A plug-in battery for a toy that gets wet needs its case closed for good, 100,000 times a year. Measured from the front of the case's PP rim, the rim is 12 mm wide at the nose, widens to 27.8 mm after 5.5 mm and keeps that width to 48.1 mm; a hollow tail 10.6 mm wide, by which a child pulls the pack out with up to 12 N, continues to 78.5 mm. The case's walls are 0.85 mm thick. At the nose a notch 6.2 mm wide breaks the rim; the battery's socket sits in it, 0.15 mm below the rim. Inside, a foam pad 2.2 mm thick lies on the cell and has to be squeezed to 1.4 mm, which the lid does if its underside is level with the rim. The toy's frame passes 1.05 mm above the rim.

Nobody should open a lithium pack, so the lid is welded on by ultrasound round its rim. That calls for the case's own plastic, PP, and injection moulding gives the flat seat that a weld needs. The weld keeps fingers out but not water, which can enter at the socket.

A weld in PP also needs a ridge that melts first; a flat lid on a flat rim would melt only in patches. So a pointed ridge 0.4 mm high and 0.5 mm wide at its foot runs along the middle of the case's walls. At the nose it leaves out 7 mm, which keeps the melt away from the notch and the socket in it. Under a flat lid the melt, if it all stayed in the seat, would hold the lid 0.4 x 0.5 / 2 / 0.85 = 0.12 mm too high: the foam pad would then be 1.52 mm thick, and only 0.08 mm would be left under the frame. So the underside is sunk by 0.12 mm where it lies on the case's walls, and the ridge stands on the floor of that recess. The melt then has room, and the rest of the underside comes down level with the rim.

The lid is a plate 0.85 mm thick, and 0.73 mm over the case's walls. It leaves 0.2 mm under the frame, so the pack slides freely and still can't lift off its catch. Its flat underside presses the foam pad to the wanted 1.4 mm, which holds the cell and leaves it room to swell.

The plate runs on over the tail and makes it a closed box, stiffer in a child's fingers than an open channel. Four lips, each 8 mm long and 0.6 mm deep, drop inside the case's long walls with 0.05 mm to spare. They keep the lid from shifting sideways under the welding horn, and their sides taper so that they find their way in. Lengthwise these four would let it slide about 3 mm either way, so two more such lips stand crosswise on either side of the wall between cell and tail, whose faces lie 47.25 and 48.2 mm from the front, again with 0.05 mm to spare. The ridge stands 0.4 - 0.12 = 0.28 mm below the underside, so all six lips reach 0.32 mm into the case before it melts.

The model, in CadQuery:

```python
"""Battery lid. Covers the pack and its tail.

The front of the case's rim is at y = -25.5 and its seat at z = 24.95; the tail points to +y, and port is +x.
"""

import math
import cadquery as cq

DRAFT = 1
PACK_Z = (14.7, 25.8)
PACK_WALL = 0.85
PACK_PLAN = [(6, -25.5), (13.9, -20, 2.6), (13.9, 22.6, 1.2)]
PACK_NOSE, PACK_END = PACK_PLAN[0][1], PACK_PLAN[-1][1]
GRIP_W, GRIP_END = 10.6, 53
NOTCH_W = 6.2  # the socket's notch in the case's nose
RIDGE_H, RIDGE_W, RIDGE_LEAN = 0.4, 0.5, 31  # melts into the case's rim; its flanks lean so many degrees, and leave a tip 0.02 wide
SINK = 0.12  # depth of the recess that takes the melt


def outline(corners, z):
    """A closed wire at height z through corners (x, y) or (x, y, radius)."""
    points, runs = [cq.Vector(*c[:2]) for c in corners], []
    for k, (corner, p) in enumerate(zip(corners, points)):
        back, ahead = (points[k - 1] - p).normalized(), (points[(k + 1) % len(points)] - p).normalized()
        radius, half = sum(corner[2:]), back.getAngle(ahead) / 2
        leg, rise = radius / math.tan(half), radius / math.sin(half) - radius
        runs.append([p + back * leg, p + (back + ahead).normalized() * rise, p + ahead * leg] if radius else [p])
    path = cq.Workplane("XY", origin=(0, 0, z)).moveTo(runs[-1][-1].x, runs[-1][-1].y)
    for run in runs:
        path = path.lineTo(run[0].x, run[0].y)
        if len(run) == 3:
            path = path.threePointArc((run[1].x, run[1].y), (run[2].x, run[2].y))
    return path.close()


def both_sides(half):
    """The corners of a symmetric outline, from those of its port half."""
    return [*half, *[(-c[0], *c[1:]) for c in reversed(half) if c[0]]]


def inset(corners, by):
    """The same corners, of a convex anticlockwise outline, with every side moved inward."""
    points, moved = [cq.Vector(*c[:2]) for c in corners], []
    for k, (corner, p) in enumerate(zip(corners, points)):
        a, b = (p - points[k - 1]).normalized(), (points[(k + 1) % len(points)] - p).normalized()
        q = p + cq.Vector(-a.y - b.y, a.x + b.x) * (by / (1 + a.dot(b)))
        moved.append((q.x, q.y, *[r - by for r in corner[2:]]))
    return moved


def lean(height, degrees=DRAFT):
    """How far a drafted face leans over that height."""
    return abs(height) * math.tan(math.radians(degrees))


def drafted(corners, z0, z1, degrees=DRAFT):
    """A plan outline at z0, carried up or down to z1 and narrowing by its draft; a negative draft widens it."""
    end = inset(corners, lean(z1 - z0, degrees))
    return cq.Solid.makeLoft([outline(corners, z0).val(), outline(end, z1).val()], True)


def box(x0, x1, y0, y1):
    return [(x0, y0), (x1, y0), (x1, y1), (x0, y1)]


def pack_plan(by=0):
    return inset(both_sides(PACK_PLAN), by)


def grip_plan(by=0):
    root = PACK_END - PACK_WALL + 0.1
    return inset([(-GRIP_W / 2, root), (GRIP_W / 2, root), (GRIP_W / 2, GRIP_END, 1.5), (-GRIP_W / 2, GRIP_END, 1.5)], by)


rim, inside = PACK_Z[1] - PACK_WALL, PACK_PLAN[-1][0] - PACK_WALL - 0.05
floor = rim + SINK  # of the recess over the case's walls
notch = box(-NOTCH_W / 2, NOTCH_W / 2, PACK_NOSE, PACK_NOSE + 1)
near, far = (PACK_WALL - RIDGE_W) / 2, (PACK_WALL + RIDGE_W) / 2


def ridge(plan, gap):
    """A ridge along the walls of a plan, except at the gap."""
    return (
        cq.Workplane(obj=drafted(plan(near), floor, floor - RIDGE_H, RIDGE_LEAN))
        .cut(drafted(plan(far), floor, floor - RIDGE_H, -RIDGE_LEAN))
        .cut(drafted(gap, floor + 1, floor - 1))
    )


lid = outline(pack_plan(), floor).extrude(PACK_WALL - SINK)
lid = lid.union(outline(grip_plan(), floor).extrude(PACK_WALL - SINK))

# between the walls and over the notch, the underside is level with the rim
for plan in (pack_plan(PACK_WALL), grip_plan(PACK_WALL), notch):
    lid = lid.union(outline(plan, floor).extrude(-SINK))

# round the tail, from the pack's end on, and round the pack, except at the notch
lid = lid.union(ridge(grip_plan, box(-GRIP_W, GRIP_W, PACK_END - 1, PACK_END)))
lid = lid.union(ridge(pack_plan, inset(notch, -0.4)))

# locate it in the case
for y in (-12, 14):
    for x in (inside - PACK_WALL, -inside):
        lid = lid.union(drafted(box(x, x + PACK_WALL, y - 4, y + 4), rim, rim - 0.6, 3))

# and lengthwise, on either side of the wall between cell and tail
for y in (PACK_END - 2 * PACK_WALL - 0.05, PACK_END + 0.15):
    lid = lid.union(drafted(box(-4, 4, y, y + PACK_WALL), rim, rim - 0.6, 3))

result = lid
```
